The shell is head and body of a clockwork walking figure, a smooth egg without a seam, at most 130 mm high. Heights are from the floor, angles from the front. It stands at 34.55 mm on four seats at 45, 135, 225 and 315°, inside a rim of 39.5 mm radius; each seat has a slot 6.5 mm long at radii 38.3 to 39.15 mm, through a 0.4 mm floor. Each piece on it has two tabs: eye rings 20.2 mm across (±34°, 102 high; tabs 2 wide, 10 above and below), ears (±99°, 102.9; 3.4, 6.7 fore and aft), nose (95.4; 4.6, 3.1 sideways and 2.2 below its middle), mouth (74.8; 4.6, 15.2 sideways), arms (±90°, 60; 5.6, 10.5 above and below). A 7.5 mm key stem enters at the right arm. The mechanism needs 28 mm radius up to 85 mm, and a hair coil presses on the crown with 5 N. 30,000 a year, indoors.

A seamless egg 78 mm across and 94 mm deep, 30,000 times a year, means deep drawing. I use 0.25 mm DC01, drawn from a disc in four stages and then painted. The wall is upright at the bottom and only narrows towards the crown, so the punch can withdraw.

A flat eye ring would rock on a curved skin. Each eye therefore gets a flat seat of 10.4 mm radius, pressed in 1.4 mm, which leaves 0.3 mm round the ring above and below. At the ring's two sides the skin itself falls away by 1.7 mm, so the flat runs out about 9.1 mm from its middle and the ring's edge stands about 0.3 mm off the skin. The ring rests on the flat above and below, so it doesn't rock.

The slots for ears, nose, mouth and arms are all pierced straight from the side or the front, so cams can cut them although the skin slopes. They have 0.25 mm of play at each end of a tab. The keyhole is 10 mm, 1.25 mm clear of the stem all round.

Trimming leaves four tabs, 6 mm wide, on the lower edge. They pass through the floor's slots and fold inward under it, where they are out of sight. Their 7.6 mm leaves are set at 87° because they spring back.

The model, in FreeCAD:

```python
"""Shell."""

import FreeCAD as App
import Part
from FreeCAD import Vector
from math import atan2, cos, degrees, pi, radians, sin, tan

TIN = 0.25  # gauge of the shell, face, leg covers and shoes
BASE_T = 0.4  # gauge of the base, which carries the body on the motor's two tabs
FOLD_R = 0.2  # inside radius of a folded tin tab


class Tab:
    """A tab: its stem goes through a slot, and its round-tipped leaf is folded over by the angle."""

    def __init__(self, width, stem, leaf, angle=90, t=TIN, r=FOLD_R):
        self.width, self.stem, self.leaf = width, stem, leaf
        self.angle, self.t, self.r = angle, t, r

    @property
    def tip_r(self):
        return min(self.width / 2 - 0.1, self.leaf - 0.3)


SHELL_R = 39
CROWN = [(SHELL_R, 48), (37.6, 64), (33, 85.4), (26.3, 104.2), (16.8, 118.6), (8.8, 124.9), (3, 127.5), (0, 128.1)]  # radius, height
BASE_Z = 33.7
SEAT_H = 0.45
SEAT_ANGLES = (45, 135, 225, 315)
SHELL_Z = BASE_Z + SEAT_H + BASE_T
SHELL_TAB = Tab(6, BASE_T - FOLD_R, 7.6, 87)  # its long leaf springs back 3 degrees
KEYHOLE_D, ARBOR_Z = 10, 60
SLOT_PLAY = 0.25  # a side, round a tab
EYE_AT, EYE_SINK, EYE_SEAT_R, EYE_FLARE = (34, 102), 1.4, 10.4, 17
BEZEL_R = 10.1
EAR_AT = (99, 102.9)
EAR_R = 6.8
EAR_SINK = 0.3
NOSE_Z, NOSE_L, NOSE_TAB_Y = 95.4, 18.4, -2.2
NOSE_ROWS = [(-NOSE_L / 2, 4.8, 8.8), (0, 2.75, 5.2), (NOSE_L / 2, 0.7, 0.8)]  # along it, half width, height
MOUTH_Z = 74.8
MOUTH_W = 30.6
BEZEL_TAB, EAR_TAB, NOSE_TAB, MOUTH_TAB = Tab(2, TIN - FOLD_R, 2.2), Tab(3.4, 0.48, 2.2, 100), Tab(4.6, 0.38, 2.2, 82), Tab(4.6, 0.62, 2.2, 65)  # their leaves
ARM_T, ARM_TOE_IN, ARM_TAB_AT, ARM_BEND_R = 0.6, 2.5, 9.8, 0.4
ARM_TAB = Tab(5.6, 0.2, 2.4, 86, ARM_T, ARM_BEND_R)  # its leaf


def pos(x=0, y=0, z=0):
    return App.Placement(Vector(x, y, z), App.Rotation())


def turn(angle):
    return App.Placement(Vector(0, 0, 0), App.Rotation(Vector(0, 0, 1), angle))


def polar(r, angle):
    """A vector in the XZ plane."""
    return Vector(r * cos(radians(angle)), 0, r * sin(radians(angle)))


def both_ways(face, amount, at):
    """A face drawn in XY, extruded that far each way and placed."""
    solid = face.translated(Vector(0, 0, -amount)).extrude(Vector(0, 0, 2 * amount))
    return solid.transformed(at.toMatrix())


def rounded(corners):
    """A flat outline through (x, y, corner radius)."""
    points, rounds = [Vector(c[0], c[1], 0) for c in corners], []
    for k, corner in enumerate(corners):
        at = points[k]
        a, b = (points[k - 1] - at).normalize(), (points[(k + 1) % len(points)] - at).normalize()
        half = a.getAngle(b) / 2
        r = corner[2] if len(corner) > 2 else 0
        rounds.append((at + a * (r / tan(half)), at + (a + b).normalize() * (r / sin(half) - r) if r else None, at + b * (r / tan(half))))
    edges = []
    for (_, _, last), (start, middle, end) in zip(rounds[-1:] + rounds, rounds):
        if (start - last).Length > 1e-4:
            edges.append(Part.LineSegment(last, start).toShape())
        if middle is not None:
            edges.append(Part.Arc(start, middle, end).toShape())
    return Part.Face(Part.Wire(edges))


def tab_side(size):
    """A tab from the side, in XZ: it leaves the origin along -z and folds toward +x."""
    t, r = size.t, size.r
    centre = Vector(r + t / 2, 0, -size.stem)
    inner, outer = [[centre + polar(radius, 180 + size.angle * k / 2) for k in range(3)] for radius in (r, r + t)]
    way = polar(size.leaf, size.angle - 90)
    edges = Part.makePolygon([inner[0], Vector(t / 2, 0, 0), Vector(-t / 2, 0, 0), outer[0]]).Edges
    edges.append(Part.Arc(*outer).toShape())
    edges += Part.makePolygon([outer[2], outer[2] + way, inner[2] + way, inner[2]]).Edges
    edges.append(Part.Arc(inner[2], inner[1], inner[0]).toShape())
    return Part.Face(Part.Wire(edges))


def tab_outline(size):
    """That tab's width and round tip, square to its leaf."""
    middle = size.r + size.t / 2
    tip = Vector(middle, 0, -size.stem) + polar(middle, 180 + size.angle) + polar(size.leaf, size.angle - 90)
    back, side = -size.leaf - 2, size.width / 2
    outline = rounded([(back, -side), (0.01, -side, size.tip_r), (0.01, side, size.tip_r), (back, side)])
    return both_ways(outline, 5, App.Placement(tip, App.Rotation(Vector(0, 1, 0), 90 - size.angle)))


def rim_tab(radius, size):
    """A tab that carries on a round wall of that outside radius, at -x, and folds toward its axis."""
    at = Vector(size.t / 2 - radius, 0, 0)
    origin, axis = Vector(0, 0, 0), Vector(0, 0, 1)
    curved = tab_side(size).translated(at).rotated(origin, axis, -10).revolve(origin, axis, 20)
    return curved.common(tab_outline(size).translated(at))


def spline(points):
    """A curve in YZ that starts straight up and ends level, toward the axis."""
    curve = Part.BSplineCurve()
    curve.interpolate(Points=points, InitialTangent=Vector(0, 0, 1), FinalTangent=Vector(0, -1, 0))
    return curve


SKIN = spline([Vector(0, r, z) for r, z in CROWN])
SKIN_L = SKIN.length()


def crown(u):
    """The point at that fraction of the skin's length, and the direction there."""
    at, up = SKIN.getD1(SKIN.parameterAtDistance(u * SKIN_L, SKIN.FirstParameter))
    return at, up.normalize()


def on_shell(angle, z):
    """The plane that touches the shell at that angle from the front and that height: z out, y up."""
    low, high = 0, 1
    for _ in range(30):
        u = (low + high) / 2
        low, high = (u, high) if crown(u)[0].z < z else (low, u)
    at, up = crown(u)
    return turn(angle) * App.Placement(Vector(0, -at.y, z), App.Rotation(Vector(1, 0, 0), degrees(atan2(up.z, -up.y))))


EYES = [on_shell(side * EYE_AT[0], EYE_AT[1]) * pos(0, 0, -EYE_SINK) for side in (-1, 1)]
EARS = [on_shell(side * EAR_AT[0], EAR_AT[1]) * pos(0, 0, -EAR_SINK) for side in (-1, 1)]
NOSE, MOUTH = on_shell(0, NOSE_Z), on_shell(0, MOUTH_Z)
ARMS = [on_shell(side * (90 - ARM_TOE_IN), ARBOR_Z) * pos(side * (CROWN[1][0] + 0.7) * tan(radians(ARM_TOE_IN))) for side in (-1, 1)]
NOSE_TAPER = degrees(atan2(NOSE_ROWS[0][1] - NOSE_ROWS[2][1], NOSE_L))
NOSE_TAB_X = NOSE_ROWS[1][1] - NOSE_TAB_Y * tan(radians(NOSE_TAPER)) - TIN / 2
BEZEL_TABS = [turn(angle) * pos(TIN / 2 - BEZEL_R) for angle in (90, 270)]
EAR_TABS = [turn(angle) * pos(TIN / 2 - EAR_R) for angle in (0, 180)]
NOSE_TABS = [pos(side * NOSE_TAB_X, NOSE_TAB_Y) * turn(90 - side * (90 - NOSE_TAPER)) for side in (-1, 1)]
MOUTH_TABS = [turn(angle) * pos((MOUTH_W - TIN) / 2, 0, -3) for angle in (0, 180)]
ARM_TABS = [turn(angle) * pos(ARM_TAB_AT + ARM_BEND_R + ARM_T / 2, 0, -ARM_BEND_R) for angle in (90, 270)]
EYE_SLOT_W = 0.9
EYE_SLOTS = [eye * at for eye in EYES for at in BEZEL_TABS]


def eye_slot():
    """A round-ended slot for a bezel tab, long in y."""
    x, y = EYE_SLOT_W / 2, BEZEL_TAB.width / 2
    return Part.Face(Part.Wire([
        Part.LineSegment(Vector(x, -y, 0), Vector(x, y, 0)).toShape(),
        Part.Arc(Vector(x, y, 0), Vector(0, y + x, 0), Vector(-x, y, 0)).toShape(),
        Part.LineSegment(Vector(-x, y, 0), Vector(-x, -y, 0)).toShape(),
        Part.Arc(Vector(-x, -y, 0), Vector(0, -y - x, 0), Vector(x, -y, 0)).toShape(),
    ]))


def side_slots():
    """The other slots, as they are pierced along x or y: the axis, and the corners in the skin."""
    slots = []
    middle = egg(TIN / 2, SHELL_Z)
    for planes, tabs, size, across, axis in ((EARS, EAR_TABS, EAR_TAB, (-0.5, 0.5), 0), ([NOSE], NOSE_TABS, NOSE_TAB, (-0.4, 1), 1),
                                             ([MOUTH], MOUTH_TABS, MOUTH_TAB, (-0.4, 0.8), 1), (ARMS, ARM_TABS, ARM_TAB, (-0.55, 0.55), 0)):
        for at in [plane * place for plane in planes for place in tabs]:
            start = at.multVec(Vector(0, 0, 5))
            ray = Part.makeLine(start, at.multVec(Vector(0, 0, -10)))
            depth = min((v.Point - start).Length for v in ray.common(middle).Vertexes)
            corners = [at.multVec(Vector(across[i], j * (size.width / 2 + SLOT_PLAY), 5 - depth)) for i, j in ((0, -1), (1, -1), (1, 1), (0, 1))]
            slots.append((axis, corners))
    return slots


def egg(inset, bottom):
    """The shell's solid form, so far inside its skin."""
    points = []
    for k in range(25):
        at, up = crown(sin(pi * k / 48))
        points.append(at + Vector(0, -up.z, up.y) * inset)
    top = Vector(0, 0, points[-1].z)
    edges = [spline(points[:-1] + [top]).toShape()]
    edges += Part.makePolygon([top, Vector(0, 0, bottom), Vector(0, points[0].y, bottom), points[0]]).Edges
    return Part.Face(Part.Wire(edges)).revolve(Vector(0, 0, 0), Vector(0, 0, 1), 360)


def shell_form(inset, bottom):
    """The egg with a flat seat pressed in for each eye."""
    form = egg(inset, bottom)
    for eye in EYES:
        seat_r = EYE_SEAT_R + inset * tan(radians(EYE_FLARE / 2))
        seat = Part.makeCone(seat_r, seat_r + 3 / tan(radians(EYE_FLARE)), 3)
        form = form.cut(seat.transformed((eye * pos(0, 0, -inset)).toMatrix()))
    return form


shell = shell_form(0, SHELL_Z).cut(shell_form(TIN, SHELL_Z - 1))
for at in EYE_SLOTS:
    shell = shell.cut(both_ways(eye_slot(), 1.5, at))
for axis, corners in side_slots():
    plane = App.Placement(corners[0], App.Rotation(Vector(0, 0, 1), Vector(1 - axis, axis, 0)))
    local = [plane.inverse().multVec(p) for p in corners]
    shell = shell.cut(both_ways(rounded([(p.x, p.y, 0.15) for p in local]), 3, plane))
keyhole = Part.makeCylinder(KEYHOLE_D / 2, 4, Vector(0, 0, -2))
shell = shell.cut(keyhole.transformed(ARMS[0].toMatrix()))
tab = rim_tab(SHELL_R, SHELL_TAB)
shell = shell.fuse([tab.transformed((pos(0, 0, SHELL_Z) * turn(angle)).toMatrix()) for angle in SEAT_ANGLES])

result = shell
Part.show(result)
```
